- Fixed axle for the middle one of three equal gears in a row, inside a robot's wrist.
- Datum: the floor of the gear case. The wall under it is 30 mm thick, with a reamed Ø20 hole through it.
- The idler gear (module 2, 29 teeth) runs from 14 to 30 mm above the floor on two bearings, 15 x 28 x 7, one flush with each face. The gears beside it are 58 mm away on either side. Under each of them a Ø84 bearing flange stands 8 mm high on the floor, which leaves 32 mm between the two flanges for the pin.
- A cover leaves 46 mm of height.
- Both meshes push the same way: 2 x 40 N m / 0.029 m = 2,760 N at peak, in either direction.
- The case is full of grease and closed for years.
- 400 a year.

The pin stands out from one wall, so bending sizes it. The load acts 22 mm above the floor, where the Ø20 shank sees 2,760 x 22 / 785 = 77 MPa. Pre-hardened 42CrMo4 carries that without a later heat treatment, and the pin is simply turned and ground.

The shank is 0.035 mm over the hole and is pressed in 18 mm deep. A Ø28 collar lands on the floor and sets the height. Above it a Ø19 step touches only the inner ring of the first bearing.

The Ø15 journal is 16.1 mm long, 0.1 more than the gear's width. A washer under an M5 end screw therefore clamps on the pin and keeps the bearings on without squeezing them.

CAD program (CadQuery, mm):

```python
"""Idler pin, upright along Z; the floor of the gear case lies at z = 96."""

import cadquery as cq

EDGE = 0.5
PRESS = 0.07
SNUG = 0.01
PITCH = {5: 0.8}
POINT = 0.3  # height of a 118 degree drill point, in diameters

B6902_BORE = 15
GEAR_CASE_FLOOR = 96
TRANSFER_GEAR_START = 110
TRANSFER_GEAR_END = 126
IDLER_SHANK = 20

start = GEAR_CASE_FLOOR - 18
collar_end = TRANSFER_GEAR_START - 1.5
end = TRANSFER_GEAR_END + 0.1
shank = (IDLER_SHANK + PRESS / 2) / 2
collar = 28 / 2
shoulder = 19 / 2
seat = (B6902_BORE + SNUG) / 2

# (radius, z) along one side of a turned piece, with a chamfer on each edge that stands out
IDLER_PIN = [
    (0, start),
    (shank - EDGE, start),
    (shank, start + EDGE),
    (shank, GEAR_CASE_FLOOR),
    (collar - EDGE, GEAR_CASE_FLOOR),
    (collar, GEAR_CASE_FLOOR + EDGE),
    (collar, collar_end - EDGE),
    (collar - EDGE, collar_end),
    (shoulder, collar_end),
    (shoulder, TRANSFER_GEAR_START - EDGE),
    (shoulder - EDGE, TRANSFER_GEAR_START),
    (seat, TRANSFER_GEAR_START),
    (seat, end - EDGE),
    (seat - EDGE, end),
    (0, end),
]


def end_thread(at, m=5):
    """For the screw and washer that hold a gear on the end of its shaft."""
    length = 1.8 * m
    d = round(m - PITCH[m], 1)
    depth = length + 2.5 * PITCH[m]
    return (
        cq.Workplane("XZ", origin=(0, 0, at))
        .polyline([
            (0, 0),
            (m / 2, 0),
            (m / 2, -length),
            (d / 2, -length),
            (d / 2, -depth),
            (0, -depth - POINT * d),
        ])
        .close()
        .revolve(360, (0, 0, 0), (0, 1, 0))
    )


result = (
    cq.Workplane("XZ")
    .polyline(IDLER_PIN)
    .close()
    .revolve(360, (0, 0, 0), (0, 1, 0))
    .cut(end_thread(end))
)
```
